- Bearing for one pivot of a scissor lift's arm.
- Datum: the arm's side face. The arm is a steel box tube 19.05 mm wide with 2.4 mm walls, and a 16 mm hole reamed through both.
- Pin: stainless steel, 11.92 mm.
- Where two arms cross, their faces stand 11.35 mm apart. Each arm has a bush there, with a 1 mm shim and 0.35 mm of play between the two.
- Radial load up to 2 kN, while the pin turns slowly through up to 60°.
- Misted air; nobody greases it during a hire.
- Must stay in the arm without screws.
- 3,600 a year.

Slow swings under load, without regular grease, suit phosphor bronze on a stainless pin. The bush is turned from bar and tinned.

The shank runs through both walls of the tube, 19.05 mm long, so the pin can't tilt on one thin wall. At 16.06 mm it presses into the 16 mm hole. That closes the bore, which is turned to 12.03 mm and should end near 11.97 mm, still free on the pin.

The flange sets the gap between the arms: 11.35 less shim and play, halved, is 5 mm. At 22 mm across it covers the hole's edge and takes side thrust.

Pressure is low: 2000 N / (12 × 24 mm) = 7 MPa. A 0.5 mm chamfer leads the shank into its hole.

The part in OpenSCAD (millimetres):

```openscad
// Pivot bush.

$fn = 96;

TUBE_W = 19.05;
PIVOT_D = 12;
BUSH_D = 16;
BUSH_FLANGE = 5;

function unit(v) = v / norm(v);

// [radius, z] of a turned profile that is given as [diameter, z] or [diameter, z, chamfer].
function corners(profile) =
    let (n = len(profile), points = [for (p = profile) [p[0] / 2, p[1]]])
    [for (k = [0 : n - 1])
        let (here = points[k], given = profile[k])
        each (len(given) > 2
            ? [for (way = [-1, 1]) here + unit(points[(k + way + n) % n] - here) * given[2]]
            : [here])];

// z = 0 is the arm's face.
pivot_bush_profile = [
    [PIVOT_D + 0.03, -TUBE_W],
    [BUSH_D + 0.06, -TUBE_W, 0.5],
    [BUSH_D + 0.06, 0],
    [22, 0],
    [22, BUSH_FLANGE, 0.4],
    [PIVOT_D + 0.03, BUSH_FLANGE, 0.4]
];

module pivot_bush() {
    rotate_extrude()
        polygon(corners(pivot_bush_profile));
}

pivot_bush();
```
